A small servo motor drives its gear train through this pinion, at up to 18,500 rpm and 10 mN m. Heights run from the motor's front face: the 1.5 mm shaft, with a straight knurl 1.6 mm over its ridges, ends at 2.9 mm; a fixed boss below reaches 0.8 mm; and the surrounding hood leaves a space 4.3 mm across up to 3.2 mm. It must turn an aluminium wheel of 50 teeth, module 0.3, 20° pressure angle and profile shift -0.4, five times slower at 9 mm centres, the wheel's face lying from 1.55 to 2.55 mm. The yearly need is 96,000.

A fifth of 50 teeth is 10, and at module 0.3 that gives the 9 mm centres. Ten plain teeth would be undercut, so they are shifted outward by 0.4, which matches the wheel's -0.4. The shift also lifts the root to 2.49 mm and leaves 0.5 mm of metal round the 1.5 mm bore. The tips come to 3.84 mm, clear of the hood.

Tooth load is small: 10 mN m at 1.5 mm radius is 6.7 N. Brass is therefore strong enough. It also turns and hobs quickly from bar and is soft enough for the shaft's knurl to bite into, so the pinion needs no key or glue.

It is 1.9 mm long, from 1.0 to 2.9 mm. That covers the 1 mm wheel with some to spare at both sides and gives the knurl more length to grip.

The model, in CadQuery:

```python
"""Motor pinion; z = 0 is its lower face, 1.0 mm above the motor's front face."""

import math
import cadquery as cq

PRESSURE_ANGLE, ROOT_ROUND = 20, 0.2  # degrees; height of the round root in modules
MODULE, COUNT, SHIFT = 0.3, 10, 0.4
BACKLASH = 0.01  # what comes off each tooth, mostly the wheels'
MOTOR_PINION_L = 1.9
MOTOR_SHAFT_D = 1.5

TIP_D = MODULE * (COUNT + 2 + 2 * SHIFT)
ROOT_D = MODULE * (COUNT - 2.5 + 2 * SHIFT)


def half_tooth(r):
    """Half the angle that a tooth takes up at radius r, in radians."""
    involute = lambda a: math.tan(a) - a
    pressure, pitch_r = math.radians(PRESSURE_ANGLE), MODULE * COUNT / 2
    thick = MODULE * (math.pi / 2 + 2 * SHIFT * math.tan(pressure)) - BACKLASH
    return thick / 2 / pitch_r + involute(pressure) - involute(math.acos(min(pitch_r * math.cos(pressure) / r, 1)))


def toothed():
    """The outline of an involute gear with one tooth on +X."""
    top, foot = TIP_D / 2, ROOT_D / 2
    heel = foot + ROOT_ROUND * MODULE
    start = MODULE * COUNT / 2 * math.cos(math.radians(PRESSURE_ANGLE))
    radii = (start, (start + top) / 2, top)
    at = lambda r, a: (r * math.cos(a), r * math.sin(a))
    pitch, low = 2 * math.pi / COUNT, half_tooth(start)
    outline = cq.Workplane("XY").moveTo(*at(heel, -low))
    for a in (k * pitch for k in range(COUNT)):
        rising, falling = ([at(r, a + side * half_tooth(r)) for r in radii] for side in (-1, 1))
        outline = (
            outline.lineTo(*rising[0])
            .threePointArc(rising[1], rising[2])
            .threePointArc(at(top, a), falling[2])
            .threePointArc(falling[1], falling[0])
            .lineTo(*at(heel, a + low))
            .threePointArc(at(foot, a + pitch / 2), at(heel, a + pitch - low))
        )
    return outline.close()


# Brass, pressed on the knurled shaft
bore = cq.Workplane("XY").circle(MOTOR_SHAFT_D / 2).extrude(MOTOR_PINION_L)
gear = toothed().extrude(MOTOR_PINION_L).cut(bore)

result = gear
```
